Sometimes a bin jams in the stacking cage and somebody has to reach in. The cage's wall has an opening for that, and it needs a door; 24 a year.

Widths count from the hinge pin's axis, heights from the floor. The opening runs from 1 mm behind the pin to 260 mm, and from 290 to 500 mm high. The door's outer face lies 3.5 mm inside the pin's axis, flush with the wall.

Two butt hinges sit at 330 and 462 mm. Their flaps lie on the outer face, each with two M4 holes 13 mm from the pin, 15 mm above and below the hinge's middle. Inside, at 400 mm high, the key of a safety switch is attached through M4 threads at 224 and 239 mm. The switch's magnet holds the door with 18 N. Edges must be safe for hands; a clip-on trim may be used, 1.5 to 2 mm thick.

The door only has to close a hole and carry a switch key, so it stays a flat sheet with no folds: 2.66 mm S235, laser-cut and painted. It weighs 25.4 x 20 x 0.266 x 7.85 = 1.06 kg, which pulls on the upper hinge with about 10 N.

It measures 254 x 200 mm. That leaves 5 mm to the opening above, below and at the free edge, or 3 mm once the trim is on. At the hinge side the gap is 2 mm, which has no room for the trim. That edge stays bare, and with the door open it stands right beside the arm that reaches in. Square from the laser it wouldn't be safe for hands, and nor would the last 5 mm of the edges above and below, where the trim stops short of it. So the sheet's edges are rounded to 0.5 mm all round before the door is painted.

The hinges' screws come from outside, and the sheet is too thin for a good M4 thread. Clinch nuts behind it take them, and a fifth takes a pull knob. The knob sits 225 mm from the pin, about as far out as the key, so opening the door against the magnet takes little more than 18 N. Two 4.5 mm holes let the key's screws through from outside.

The model, in CadQuery:

```python
"""Hatch. Its origin is on its hinges' axis."""

import cadquery as cq

GA12 = 2.66
CLEAR = {3: 3.4, 4: 4.5, 5: 5.5, 6: 6.6, 8: 9, 10: 11, 12: 13.5}  # ISO 273 medium holes
CLINCH = {4: 5.4, 5: 6.4, 6: 8.7}  # holes for self-clinching nuts in sheet
HINGE_R = 3.5
HINGE_HOLE = (13, 15)
HATCH_X = (-128, 127)
HATCH_Z = (295, 495)
HATCH_T = GA12
EDGE_R = 0.5  # safe for hands where the trim doesn't reach
HATCH_HINGES = (330, 462)
HATCH_KNOB = (97, 335)
KEY_SCREWS = (96, 111)
SWITCH_Z = 400
SIDES = (-1, 1)


def hinge_holes(u, heights):
    return [(u, z + s * HINGE_HOLE[1]) for z in heights for s in SIDES]


def on_hatch(points):
    return [(x - HATCH_X[0], z) for x, z in points]


edge = HATCH_X[1] - HATCH_X[0]
hatch = (
    cq.Workplane("XY")
    .box(edge - 1, HATCH_T, HATCH_Z[1] - HATCH_Z[0], centered=False)
    .translate((1, HINGE_R, HATCH_Z[0]))
    .edges()
    .fillet(EDGE_R)
)
holes = (
    cq.Workplane("XZ", origin=(0, HINGE_R, 0))
    .pushPoints(hinge_holes(HINGE_HOLE[0], HATCH_HINGES) + on_hatch([HATCH_KNOB]))
    .circle(CLINCH[4] / 2)
    .extrude(-HATCH_T)
)
screw_holes = (
    cq.Workplane("XZ", origin=(0, HINGE_R, 0))
    .pushPoints(on_hatch([(x, SWITCH_Z) for x in KEY_SCREWS]))
    .circle(CLEAR[4] / 2)
    .extrude(-HATCH_T)
)

result = hatch.cut(holes).cut(screw_holes)
```
